- Job: half of a closed magnetic loop round one window of a three-phase reactor. Two such loops stand side by side inside a larger one.
- Datum: the window's centre, x across, z up. The coils need a window of 40 × 90 mm. The neighbouring loop begins at x = 32.5 mm.
- Insulating sheets 36 mm wide lie flat against the window's top and bottom.
- The legs are 50 mm deep. Gap spacers and core blocks fill the 55 mm between the two halves, centred on z = 0.
- In the lower half an M5 screw passes between the two loops at x = 32.5, z = −54 mm.
- Flux: 0.79 mWb at the crest, 50 Hz. Keep it below 1.4 T.
- Quantity: 8,000 a year.

The loop has 12.5 mm between the window and its neighbour, so I use all of it. With 95% steel in a section of 12.5 × 50 mm, 0.79 mWb gives 1.33 T.

Grain-oriented strip is wound on a mandrel, annealed, bonded and cut, so the grain follows the flux round every corner. The mandrel has corners of 2 mm, which leaves exactly the 36 mm flat that the sheets need.

Winding carries that corner outwards to a radius of 14.5 mm. Two loops side by side therefore leave a three-cornered void, and the M5 screw clears the steel of each by 1.2 mm without a drilled hole.

The cut lies 27.5 mm from the window's centre, so each half is a U 30 mm high. Its two end faces are flat and level, to seat on the spacers.

The model, in build123d:

```python
"""Inner core."""

from build123d import *

PITCH = 65
BUILD = 12.5
LEG = 2 * BUILD
CORE_D = 50
WINDOW_W, WINDOW_H, WINDOW_R = PITCH - LEG, 90, 2
GAP, BLOCK_H = 1, 26  # three gaps give 0.13 mH, and 1.33 T at the crest of 130 A
GAP_PITCH = BLOCK_H + GAP
CUT_Z = GAP_PITCH + GAP / 2
cut = CUT_Z
width = WINDOW_W
height = WINDOW_H
radius = WINDOW_R
cut = cut

with BuildPart() as half:
    with BuildSketch(Plane.XZ):
        RectangleRounded(width + 2 * BUILD, height + 2 * BUILD, radius + BUILD)
        RectangleRounded(width, height, radius, mode=Mode.SUBTRACT)
    extrude(amount=CORE_D / 2, both=True)
    split(bisect_by=Plane.XY.offset(cut))

result = half.part
```
